This cap closes the filler of a drone's spray tank. Workers open it by hand, in wet gloves, many times a day. Datum: the top rim of the filler neck.

- Neck: male thread 90 mm across, 3 mm pitch, from the rim down to 17 mm below it. A flange 100 mm across starts 25 mm below the rim.
- Gasket: a flat rubber ring, 71 mm inside, 86.4 mm outside and 3 mm thick. It stays in the cap and seals on the rim when squeezed to 2.4 mm.
- A push-in breather valve needs a 12 mm hole through a 2.5 mm wall.
- Room: a neighbouring edge stands 67 mm from the neck's axis.
- Pressure is only the liquid's slosh.
- Pesticides, fertiliser, sun.
- 6,000 a year.

Wet gloves ask for grip, so sixteen ribs stand round the skirt. They bring the cap to about 102 mm across, well inside the 67 mm radius that is free.

PP withstands the chemicals and moulds cheaply. It must be a black, UV-stabilised grade, since plain PP turns brittle in the sun. The cap is moulded with a plain bore and its thread is cut on a lathe: at 6,000 a year that costs less than a mould with an unscrewing core.

The lid is 2.5 mm thick, as the breather needs, with the 12 mm hole in its middle. Under it a seat about 86 mm across holds the 86.4 mm gasket by a light press, so it does not fall out when the cap is off. The seat is 2.4 mm deep, which is the gasket's squeezed thickness. A solid rubber ring will not go down that far by hand: a fifth of squeeze at a modulus of about 3.5 MPa is 0.7 MPa, which on the ring's 1,900 mm² makes 1.3 kN. With a friction of 0.2 that takes over 20 N·m, and a wet glove gives about 5. So the ring's designer is asked for closed-cell FKM sponge of the same size, which withstands the pesticides, in a grade that yields by a fifth at 0.1 MPa or less; that takes 190 N and about 3 N·m. The seat suits it as it is.

The skirt is 22 mm deep and ends more than 5 mm above the neck's flange, so the gasket always seats first. About 12 mm of thread engages, or four turns.

The model, in CadQuery:

```python
"""Tank cap, the right way up. z = 0 is the lid's underside, 2.4 mm above the neck's rim when the cap is closed."""

import cadquery as cq

DRAFT = 1
LEAST_DRAFT = 0.55
NECK_D = 90
GASKET_SEAT = 86
CAP_SKIRT = 22
CAP_WALL = 2.5
GASKET_GAP = 2.4  # a hand squeezes the 3 mm ring to this only if it is soft sponge

r = NECK_D / 2
skirt_end = cq.Workplane("XY", origin=(0, 0, -CAP_SKIRT))

body = (
    skirt_end.circle((NECK_D + 2 * CAP_WALL + 0.6) / 2)
    .extrude(CAP_SKIRT + CAP_WALL, taper=DRAFT)
    .faces(">Z")
    .edges()
    .fillet(3)
)

rib = (
    skirt_end.placeSketch(cq.Sketch().rect(6, 3.6).vertices().fillet(1.2))
    .extrude(CAP_SKIRT - 1, taper=DRAFT)
    .val()
)
ribs = (
    cq.Workplane("XY")
    .polarArray(r + CAP_WALL + 0.5, 0, 360, 16)
    .eachpoint(lambda loc: rib.moved(loc))
)

gasket_seat = skirt_end.circle((GASKET_SEAT + 0.4) / 2).extrude(CAP_SKIRT, taper=LEAST_DRAFT)
neck_bore = skirt_end.circle(r).extrude(CAP_SKIRT - GASKET_GAP)
lid_hole = cq.Workplane("XY").circle(12 / 2).extrude(CAP_WALL)

result = body.union(ribs).cut(gasket_seat).cut(neck_bore).cut(lid_hole)
```
